Ten times a year we need the lid over a delivery robot's parcel bay, which keeps rain off a box 300 x 200 x 150 mm. Measured from the middle of the bay's rear edge at ledge height, the lid stands in a well 334 mm wide and 403.5 mm long, whose front corners are cut off from 106 mm off centre to the sides, 359 mm forward. The well's wall is 28 mm high in front and 59 mm astern; along its foot runs a gutter 10 mm wide, inside which a kerb 8 mm high keeps the water from the box. The lid swings astern by 90° about an axis 6 mm behind and 66 mm above the datum, and the box may stand as close as 30 mm to that axis. Two hinge leaves take M4 screws 100 mm off centre, 78 and 209 mm up the rear wall; a handle takes two, 48 mm off centre and 209 mm up. An 8 mm latch bolt enters the front wall on centre, 13 mm up. The top may rise 350 mm above the ledge.

One thin skin about 400 mm long suits vacuum forming: 2.5 mm ABS over a male tool, trimmed, drilled and painted. The 2.5 mm is the finished wall's mean. With 50 mm of free sheet round the foot, 0.22 m² stretches to about 0.48 m², so the sheet must start at 2.5 x 0.48 / 0.22 = 5.5 mm: order 6 mm. The top, which meets the tool first, stays thicker and the walls end thinner; so the hot sheet is blown into a bubble before the tool rises, and the first lid's wall is measured at the screw and latch holes. The tool must come out, so every wall leans inward: the flanks by 3°, the rear by 6.7° and the front's foot by about 2°. Creases and edges are rounded by 6 mm and the brow more, which also spares the sheet from thinning at sharp corners.

The foot is 332 mm wide, 1 mm clear of the well on each side and astern. In front it has 4.5 mm, because the rim swings forward as the lid opens.

A full rear wall would swing its rim 67 mm in front of the hinge axis, into the box. A notch 318 mm wide and 44 mm high cuts that to 27 mm. The latch hole is 9.5 mm for the 8 mm bolt.

The model, in build123d:

```python
"""Dome. The brief's datum lies at (0, 260, 446); the front is toward -y, and z is up."""

import math
from build123d import *

FRAME_TOP = 440
DECK_T = 3
DECK_Z = FRAME_TOP + DECK_T
WALL = 3
WELL_FRONT = -143.5
DOME_Z = DECK_Z + WALL
DOME_WALL, DOME_EDGE_R = 2.5, 6
DOME_X, DOME_DRAFT, DOME_CREASE_X = 166, 3, 105
DOME_REAR, DOME_REAR_LEAN = 259, 6.7
DOME_CROWN = ((-139, DOME_Z), (-136.5, 520), (-64, 672), 702, 45)  # foot, start of the bow, brow, height astern, brow radius
DOME_FLANK = ((-92, DOME_Z), (-89.5, 512), (-39, 627), 654, 12)
HINGE_X = 100
LEAF_SCREWS = (524, 655)
DOME_NOTCH = (159, 44, 6)  # half width, height and corner radius: the rear wall ends over the gutter, so that it does not swing into the parcel
HANDLE, HANDLE_Z = (96, 32, 12), 655  # pitch, height, thickness
LATCH_Z = 459
LATCH_REACH = 14
LATCH_HOLE = 9.5  # in the dome
CLEARANCE = {3: 3.4, 4: 4.5, 5: 5.5, 6: 6.6, 8: 9}  # ISO 273, medium


def sin(degrees):
    return math.sin(math.radians(degrees))


def cos(degrees):
    return math.cos(math.radians(degrees))


def tan(degrees):
    return math.tan(math.radians(degrees))


def dome_section(profile, across, skirt, depth, shrink):
    """One of the dome's side profiles, shrink inside the drawn one; across gives x for a height. It runs on below the rim by skirt."""
    (foot_y, foot_z), (knee_y, knee_z), (brow_y, brow_z), top, radius = profile
    foot = (foot_y + shrink - (knee_y - foot_y) * skirt / (knee_z - foot_z), foot_z - skirt)
    knee, brow = (knee_y + shrink, knee_z), (brow_y + 0.45 * shrink, brow_z - 0.96 * shrink)
    corner, heel = ((DOME_REAR - depth - (z - DOME_Z) * tan(DOME_REAR_LEAN), z) for z in (top - 1.1 * shrink, foot[1]))
    foot, knee, brow, corner, heel = (Vector(across(z), y, z) for y, z in (foot, knee, brow, corner, heel))
    edges = [Edge.make_line(foot, knee), Edge.make_tangent_arc(knee, knee - foot, brow), Edge.make_line(brow, corner), Edge.make_line(corner, heel), Edge.make_line(heel, foot)]
    face = Face(Wire(edges))
    return face.fillet_2d(radius - shrink, [face.vertices().sort_by_distance(brow)[0]]).outer_wire()


def dome_body(depth, skirt):
    """The dome's outer body, or the one that lies depth under its skin: crown, two bevels and two flanks."""
    flanks = [dome_section(DOME_FLANK, lambda z: side * (DOME_X - depth - (z - DOME_Z) * tan(DOME_DRAFT)), skirt, depth, 0.44 * depth) for side in (-1, 1)]
    crowns = [dome_section(DOME_CROWN, lambda z: side * (DOME_CREASE_X - 0.37 * depth), skirt, depth, depth) for side in (-1, 1)]
    body = Solid.make_loft([flanks[0], *crowns, flanks[1]], ruled=True).clean()

    def sharp(edge):
        a, b = (face.normal_at(edge @ 0.5) for face in body.faces() if any(edge.is_same(other) for other in face.edges()))
        return a.get_angle(b) > 12 and (edge @ 0.5).Z > DOME_Z - skirt + 1

    return body.fillet(DOME_EDGE_R - depth, [edge for edge in body.edges() if sharp(edge)])


def on_rear_wall(x, z):
    """A place on the outside of the dome's rear wall, with z outward."""
    return Plane((x, DOME_REAR - (z - DOME_Z) * tan(DOME_REAR_LEAN), z), x_dir=(1, 0, 0), z_dir=(0, cos(DOME_REAR_LEAN), sin(DOME_REAR_LEAN))).location


LEAF_SEATS = [on_rear_wall(side * HINGE_X, z) for side in (-1, 1) for z in LEAF_SCREWS]
HANDLE_SEATS = [on_rear_wall(side * HANDLE[0] / 2, HANDLE_Z) for side in (-1, 1)]

body, room = dome_body(0, 10), dome_body(DOME_WALL, 20)
with BuildPart() as dome:
    add(body)
    add(room, mode=Mode.SUBTRACT)
    split(bisect_by=Plane.XY.offset(DOME_Z))
    with BuildSketch(on_rear_wall(0, DOME_Z)):
        RectangleRounded(2 * DOME_NOTCH[0], 2 * DOME_NOTCH[1], DOME_NOTCH[2])
    extrude(amount=20, both=True, mode=Mode.SUBTRACT)
    with BuildSketch(Plane.XZ.offset(-WELL_FRONT)):
        with Locations((0, LATCH_Z)):
            Circle(LATCH_HOLE / 2)
    extrude(amount=-LATCH_REACH, mode=Mode.SUBTRACT)
    with Locations(*LEAF_SEATS, *HANDLE_SEATS):
        Cylinder(CLEARANCE[4] / 2, 4 * DOME_WALL, mode=Mode.SUBTRACT)

result = dome.part
```
